- Closes the rear end of a base tube against chips and damp.
- Tube: 140 x 70 mm outside, 4 mm wall, 8 mm outer corner radius, cut square.
- Three such tubes per machine, so 120 parts a year. In one of them every other opening is already welded shut.
- After welding, the frame is powder-coated and baked at about 200 °C.
- It carries no load. Room behind the tube: 50 mm.

A plain plate welded over the tube's end is enough, cut by laser from 4 mm S235, the same thickness as the tube's wall.

It measures 136 x 66 mm, 2 mm smaller than the tube all round, with 6 mm corners that follow the tube's 8 mm ones. The cap therefore covers half of the 4 mm wall, and the other half is a ledge for a fillet weld. A cap of the tube's full size would leave no corner to weld in, and one that fits inside would need closer cutting.

A 5 mm hole in the middle lets air out. In the tube that is otherwise shut, the air would push against the last bit of weld, and in the oven its pressure would rise by 473 / 293, or 1.6 times. The hole goes into all three, so that there is one part to stock. Left open, though, a 5 mm hole would let in damp and fine chips. Once the frame is baked and has cooled, a ribbed polyethylene plug for a 5 mm hole in 4 mm plate is therefore pressed into each cap, three per machine. It can't go in sooner, as it would melt in the oven.

The model, in build123d:

```python
"""Side beam cap."""

from typing import NamedTuple
from build123d import *

class Tube(NamedTuple):
    w: float
    h: float
    wall: float


SIDE_BEAM = Tube(140, 70, 4)
CAP_T = 4


def about(centre, size):
    return (centre - size / 2, centre + size / 2)


def at_y(y):
    """A sketch plane in x and z; it is extruded toward the front."""
    return Plane.XZ.offset(-y)


def outline(*corners):
    """A polygon; a corner's third number is its radius."""
    with BuildSketch() as sketch:
        turn = sum(a[0] * b[1] - a[1] * b[0] for a, b in zip(corners, corners[1:] + corners[:1]))
        Polygon(*[c[:2] for c in corners][:: 1 if turn > 0 else -1], align=None)
        for x, y, radius in [c for c in corners if len(c) == 3]:
            fillet(sketch.vertices().sort_by_distance((x, y, 0))[0], radius)
    return sketch.sketch


def slab(x, y, radius):
    return outline((x[0], y[0], radius), (x[1], y[0], radius), (x[1], y[1], radius), (x[0], y[1], radius))


def tube_cap(tube, plane):
    """Closes a tube; the hole vents it for welding and baking, and then takes a plug."""
    extrude(plane * slab(about(0, tube.w - 4), about(0, tube.h - 4), 2 * tube.wall - 2), amount=CAP_T)
    with Locations(plane):
        Hole(2.5, 2 * CAP_T)


with BuildPart() as part:
    tube_cap(SIDE_BEAM, at_y(CAP_T))

result = part.part
```
